A kitchen machine's cabinet has an upright in each front corner, which carries the upper body and holds the side of a sheet lining. It stands between a lower ring of rails, whose top is 190 mm above the floor, and an upper ring, whose underside is at 605 mm; both rings are 20 mm wide, and the upright may reach 43 mm back from their front face. The lining lies against its inner side and has three 4.8 mm holes for 4.2 mm tapping screws, 260, 400 and 540 mm above the floor and 20 mm behind that front face, and the load is about 600 N downward, in a damp place that is wiped with cleaning agents, for 600 uprights a year.

The load is small, so the joints decide the section. I take box tube of stainless steel 304, 40 x 20 mm with a 1.2 mm wall, sawn square to 415 mm and welded at both ends. The 20 mm side matches the rails, so the outside stays flush for a side panel. The 40 mm side gives the lining a broad seat.

About 130 mm² remain at a screw hole, so 600 N make less than 5 MPa.

Three 3.3 mm pilot holes go through the inner wall only, 70, 210 and 350 mm from the lower end. The tapping screws cut their thread in the 1.2 mm wall, and their points end inside the tube. The holes lie on the middle line of the 40 mm side, so turning the post about its length makes it fit the other corner.

CAD program (CadQuery, mm):

```python
"""Front post, lying along x with its upper end at +x. The origin is at its middle, 397.5 mm above the floor; the +y side faces the lining."""

import cadquery as cq

TUBE_H, TUBE_W, TUBE_WALL, TUBE_R = 40, 20, 1.2, 2  # frame tube
PILOT = 3.3
BASE_Z, BODY_Z = 150, 645
ROOF_Z = BODY_Z - TUBE_H
POST_SCREW_ZS = (260, 400, 540)


def frame_tube(length, w=TUBE_W, h=TUBE_H):
    bore = (
        cq.Workplane("XY")
        .box(length, w - 2 * TUBE_WALL, h - 2 * TUBE_WALL)
        .edges("|X")
        .fillet(TUBE_R - TUBE_WALL)
    )
    return cq.Workplane("XY").box(length, w, h).edges("|X").fillet(TUBE_R).cut(bore)


POST_L = ROOF_Z - BASE_Z - TUBE_H
POST_Z = (BASE_Z + TUBE_H + ROOF_Z) / 2
POST_HOLES = [z - POST_Z for z in POST_SCREW_ZS]

pilots = (
    cq.Workplane("XZ")
    .pushPoints([(x, 0) for x in POST_HOLES])
    .circle(PILOT / 2)
    .extrude(-TUBE_W)
)
post = frame_tube(POST_L).cut(pilots)

result = post
```
